Cooling water has to cross a vacuum flange and reach a jacket in front of it. This part carries it one way; 120 are needed a year.

- Datum: the flange's sealing face. The outer end lies 53 mm behind it and takes a compression fitting for 6 mm tube.
- The part passes straight through the flange and is welded to a lip 1 mm thick, 1.2 mm behind the datum.
- The jacket's socket opens 101.5 mm in front of the datum, is 4 mm deep and has a like lip. A jig sets the jacket's height during welding.
- Water: 1.5 l/min at 4 bar, with vacuum outside.
- It is one of four legs under the jacket and takes 6 N sideways at the jacket's end.
- Flange and jacket are low-carbon stainless.

The fitting asks for a 6 mm outside diameter, and the route is straight, so this is stock 316L tube sawn to length. One unbroken piece leaves no joint between water and vacuum except the weld at the jacket.

The bore is 4 mm. Its 1 mm wall matches both weld lips, so tube and lip melt together. Water runs at 25,000 / 12.6 = 2,000 mm/s, which costs little pressure over so short a length.

The tube is also a leg. With both ends welded and 103 mm free, 6 N gives 309 N·mm of bending, or 18 MPa.

The length is 158 mm. That enters the socket by 3.5 mm of its 4 mm, so the jig sets the jacket's height and small errors in sawing do not tilt it.

The model, in build123d:

```python
"""Water tube. z runs from its outer end toward the jacket; the flange's sealing face lies at z = 53."""

from build123d import *

FLANGE_T = 24.5
FLOOR = 1.2
WATER_D, WATER_BORE, WATER_OUT = 6, 4, 28.5
REACH = 290
NOSE_L = 14.5
NOSE_LAP = 7
SHROUD_L = FLOOR + REACH - NOSE_L + NOSE_LAP
JACKET_L = 180
LEG_ENTRY = 3.5  # short of the sockets' floors, so that the welding jig aims the jacket, not the legs' lengths
JACKET_Z = SHROUD_L - FLOOR - JACKET_L - 1
WATER_L = WATER_OUT + FLANGE_T + JACKET_Z + LEG_ENTRY
UP = (Align.CENTER, Align.CENTER, Align.MIN)


def boss(d, z0, z1, at=((0, 0),), mode=Mode.ADD):
    with Locations(*[(x, y, z0) for x, y in at]):
        Cylinder(d / 2, z1 - z0, align=UP, mode=mode)


def bore(d, z0, z1, at=((0, 0),)):
    boss(d, z0, z1, at, Mode.SUBTRACT)


d = WATER_D
inside = WATER_BORE
length = WATER_L

with BuildPart() as tube:
    boss(d, 0, length)
    bore(inside, 0, length)

result = tube.part
```
